A small brushed motor drives a servo's gear train at up to 15,000 rpm and 8.5 mN m at stall, and needs its first pinion, 50,000 a year. Measured from the motor's front face, its knurled 1.2 mm shaft ends at 4.6 mm; a greased, hard-anodised aluminium wheel of 26 teeth, module 0.3, shifted inward by 0.4 module, runs 5.1 mm off the axis with its face from 2.8 to 4.2 mm, and from 5.0 mm up another wheel's rim comes within 1.57 mm of the axis.

Centres of 5.1 mm at module 0.3 make 34 teeth in all, so the pinion has 8. That few would be undercut, so I shift them out by 0.4 module to match the wheel. A little undercut stays at the root, as 8 teeth need 0.53 to be free of it; the low stress below leaves room for that. The tips are topped to 3.15 mm so that they don't run to a point.

At stall the teeth carry 0.0085/0.0012 = 7 N. Over a 1.4 mm face that is about 50 MPa at the root with a form factor of 3, which brass takes easily. C360 turns and hobs quickly, and lets the shaft's harder knurl bite.

The bore is reamed to 1.18 mm, 0.02 tight on the shaft, and leaves 0.35 mm of wall under the teeth. The pinion is 2.0 mm long, from 2.5 to 4.5 mm, so it overlaps the wheel by 0.3 at each side and stays 0.5 below the one above. Bore and tips are chamfered 0.1 at both ends.

The model, in build123d:

```python
"""Motor pinion, along Z. Its end toward the motor lies at z = 0, which is 2.5 mm above the motor's front face.

The heights in the tables count from the servo's base, where the motor's front face is at 18.0.
This pinion is number 0; hubs, spigots, pins and bushes belong only to pinions 1 to 3, further down the train.
"""

from collections import namedtuple
from math import acos, cos, degrees, pi, radians, sin, tan
from build123d import *

MOTOR_SHAFT_D = 1.2
Teeth = namedtuple("Teeth", "module count shift backlash topping angle", defaults=(0, 20))
SHIFT, TOPPING, PINION_LASH = 0.4, 0.15, 0.01  # topped pinions keep a tip land of 0.4 module
STAGES = [(0.3, 8, 26), (0.3, 9, 33), (0.3, 9, 34), (0.5, 9, 31)]  # module, pinion, wheel
PINION = [Teeth(m, z, SHIFT, PINION_LASH, TOPPING) for m, z, _ in STAGES]  # 0 on the motor, 1 to 3 in the compound gears
WHEEL_Z = {1: (20.8, 22.2), 2: (23.0, 24.4), 3: (20.3, 22.5), 4: (14.1, 19.9)}  # wheels that overlap stay 0.3 apart at the ends of their play
WHEEL_BORE, SPIGOT_GRIP = {1: 3.0, 2: 3.0, 3: 5.0}, {1: 0.025, 2: 0.03, 3: 0.025}  # reamed H7 or ground H6; the pinion's teeth, ground down to h6, grip in it as a knurl
HUB_D, THRUST_H = {1: 2.0, 2: 2.0, 3: 2.2}, {1: 0.3, 2: 0.15, 3: 0.15}  # only the plain hubs touch the bushes
SPIGOT_CHAMFER, GEAR_CHAMFER, MOTOR_PINION_GRIP = 0.15, 0.1, 0.02
PIN_D, PIN_L = {1: 1.2, 2: 1.2, 3: 1.5}, {1: 7.4, 2: 7.4, 3: 13.8}
PIN_PLAY = 0.02  # the quench bows the longest pinion's bore by half of it
PIN_END_PLAY = 0.2
GEAR_END_PLAY = 0.2
BUSH_L = 1.4
BUSH_HIGH = 24.8
BUSH_LOW = {k: BUSH_HIGH + BUSH_L - PIN_END_PLAY - length for k, length in PIN_L.items()}
PINION_Z = {0: (20.5, 22.5), **{k: (z + BUSH_L + GEAR_END_PLAY / 2, BUSH_HIGH - GEAR_END_PLAY / 2) for k, z in BUSH_LOW.items()}}  # over the hubs
UP = (Align.CENTER, Align.CENTER, Align.MIN)


def polar(centre, radius, angle):
    return centre[0] + radius * cos(radians(angle)), centre[1] + radius * sin(radians(angle))


def tip_d(t):
    return t.module * (t.count + 2 + 2 * (t.shift - t.topping))


def root_d(t):
    return t.module * (t.count - 2.5 + 2 * t.shift)


def flank(t, tip):
    """Three points of a tooth's involute, as radius and half angle, from the root's rounding up to that diameter."""
    base = t.module * t.count * cos(radians(t.angle))
    involute = lambda a: tan(a) - a
    at_base = (pi / 2 + 2 * t.shift * tan(radians(t.angle)) - t.backlash / t.module) / t.count + involute(radians(t.angle))
    return [(d / 2, degrees(at_base - involute(acos(base / d)))) for d in (base, (base + tip) / 2, tip)]


def toothed(t):
    """The outline of a spur gear with one tooth on +X."""
    side, pitch = flank(t, tip_d(t)), 360 / t.count
    (foot, foot_half), (crest, crest_half) = side[0], side[-1]
    with BuildSketch() as outline:
        with BuildLine():
            for k in range(t.count):
                at = lambda r, a: polar((0, 0), r, k * pitch + a)
                ThreePointArc(*[at(r, -a) for r, a in side])
                ThreePointArc(at(crest, -crest_half), at(crest, 0), at(crest, crest_half))
                ThreePointArc(*[at(r, a) for r, a in reversed(side)])
                ThreePointArc(at(foot, foot_half), at(root_d(t) / 2, pitch / 2), at(foot, pitch - foot_half))
        make_face()
    return outline.sketch


def pinion_steps(k):
    """Diameter and length of each step of a pinion's blank, from the end that enters its wheel: hub, spigot, teeth, hub."""
    (low, high), tip = PINION_Z[k], tip_d(PINION[k])
    if k == 0:
        return [(tip, high - low)]
    wheel_low, wheel_high = WHEEL_Z[k]
    before, behind = (wheel_low - low, high - wheel_high) if k == 1 else (high - wheel_high, wheel_low - low)
    return [(HUB_D[k], before), (WHEEL_BORE[k] + SPIGOT_GRIP[k], wheel_high - wheel_low), (tip, behind - THRUST_H[k]), (HUB_D[k], THRUST_H[k])]


def pinion_bore(k):
    return PIN_D[k] + PIN_PLAY if k else MOTOR_SHAFT_D - MOTOR_PINION_GRIP


k = 0

length, bore = 0, pinion_bore(k) / 2
with BuildPart() as part:
    for d, step in pinion_steps(k):
        with BuildPart() as blank:
            with Locations((0, 0, length)):
                Cylinder(d / 2, step, align=UP)
            front, rear = blank.edges().filter_by(GeomType.CIRCLE).sort_by(Axis.Z)
            if d == tip_d(PINION[k]):
                chamfer(rear if k else [front, rear], GEAR_CHAMFER)
            elif d > HUB_D[k]:
                chamfer(front, SPIGOT_CHAMFER)
        length += step
    with BuildSketch():
        add(toothed(PINION[k]._replace(topping=0)))
    extrude(amount=length, mode=Mode.INTERSECT)
    Hole(bore)
    chamfer(part.edges().filter_by(GeomType.CIRCLE).filter_by(lambda e: abs(e.radius - bore) < 1e-4), GEAR_CHAMFER)

result = part.part
```
